- Closes the mouth of a wound stator slot, so that no wire can reach the bore or the steel beside the mouth.
- Lies inside the slot's film liner, on its two lips, 31.15 mm from the shaft axis. The gap between the lips is 3 mm, and the slot is 8.7 mm wide there inside the liner.
- The liner is 94.6 mm long. The wedge is slid in from one end after winding, between lips and copper, and must cover the liner's full length.
- Surface distance from wire to steel round each long edge: at least 2 mm.
- About 120 °C in service; varnished in place.
- 120,000 needed a year.

Only a thin flat strip fits between the lips and the finished coils, so I cut it from PET film on a steel-rule die. PET is good to 130 °C, which covers the winding's 120 °C.

The width comes from the surface distance. At 8 mm it laps each lip by (8 − 3) / 2 = 2.5 mm, above the 2 mm asked, and still has 0.7 mm of play in the 8.7 mm slot. Film 0.35 mm thick is stiff enough to push in over the full length.

The ends have 2 mm corner radii, so that the strip does not catch on wire or liner as it enters. Those corners would narrow the lap, so I make the strip 98.6 mm long. The full width then covers all 94.6 mm of the liner.

The part in build123d (millimetres):

```python
"""Slot wedge. It shuts a slot's mouth, and laps each lip of the liner by the creepage distance."""

from build123d import *

SHEET_T = 0.35
SHEETS = 256
CREEPAGE = 2.5
WEDGE_T = 0.35
WEDGE_W = 8
WEDGE_NOSE = 2
STACK_L = SHEETS * SHEET_T
COIL_L = STACK_L + 2 * CREEPAGE
WEDGE_L = COIL_L + 2 * WEDGE_NOSE

with BuildPart() as wedge:
    with BuildSketch():
        RectangleRounded(WEDGE_W, WEDGE_L, WEDGE_NOSE)
    extrude(amount=WEDGE_T)

result = wedge.part
```
